A slotted stay stops a cabinet door at 120 degrees by pulling on a fixed pin, which needs a carrier on the frame. The pin is a shoulder screw with 5 mm of M5 thread, put in from below 40 mm behind the frame's front face; the frame offers the underside of a 1.5 mm lip that reaches only 28 mm back, with holes for 5.5 mm tapping screws 17.5 mm behind the front face, at 25 mm pitch, the nearest 12.5 mm to the left of the pin. The stay's upper face runs 6.15 mm below the lip, and a hand pushing the open door with 30 N at its handle, 910 mm from the hinge, pulls the stay with 30 × 910 / 106 = 260 N, forward and to the right; 300 carriers are needed a year.

Since the lip ends 12 mm short of the pin, the pin needs a plate that reaches out from under it. A flat piece of S235, 6 mm thick, does this without a bend. It leaves 0.15 mm to the stay, and all 5 mm of the pin's thread find metal in it.

Two screws hold it, 12.5 and 62.5 mm to the left of the pin. The stay pulls about 41 mm off the point midway between them and tries to turn the plate. At a spacing of 50 mm that puts 260 × 41 / 50 = 213 N on each screw, besides its share of the pull itself, 130 N; on the screw nearer the pin the two add up to about 310 N. In the two nearest holes on the left, 25 mm apart, the pull would pass 33 mm off their midpoint and the turning force would be 260 × 33 / 25 = 343 N, which makes about 440 N in all.

The outline keeps at least 12 mm round the axes of pin and screws, and its rear edge slants between them.

The plate is laser cut, then tapped M5 and zinc plated. Holes of 6.6 mm let the tapping screws pass into the lip.

CAD program (OpenSCAD, mm):

```openscad
// Stay bracket. About the stay's pin. It is screwed under the lip of the frame.

$fn = 96;

eps = 0.01;

CLEAR_6 = 6.6;
FRAME_FRONT = -375;
LIP_ROW = 17.5;
GRID = 25;
STAY_Y = -335;
STAY_BRACKET = 6;
STAY_BRACKET_SCREWS = [for (k = [0.5, 2.5]) [-k * GRID, FRAME_FRONT + LIP_ROW - STAY_Y]];

// Round holes between two heights, open at both ends.
module holes(diameter, z, places = [[0, 0]]) {
    for (p = places)
        translate([p[0], p[1], z[0] - eps])
            cylinder(d = diameter, h = z[1] - z[0] + 2 * eps);
}

// A convex polygon between two heights. Its corners are rounded by the radius.
module prism(corners, z, radius) {
    translate([0, 0, z[0]])
        linear_extrude(height = z[1] - z[0])
            offset(r = radius)
                offset(delta = -radius)
                    polygon(corners);
}

module bracket() {
    x = STAY_BRACKET_SCREWS[1][0];
    y = STAY_BRACKET_SCREWS[1][1];
    difference() {
        prism([[x - 12, y - 12], [12, y - 12], [12, 12], [-12, 12], [x - 12, y + 10]], [0, STAY_BRACKET], 6);
        holes(CLEAR_6, [0, STAY_BRACKET], STAY_BRACKET_SCREWS);
        holes(5, [0, STAY_BRACKET]);
    }
}

bracket();
```
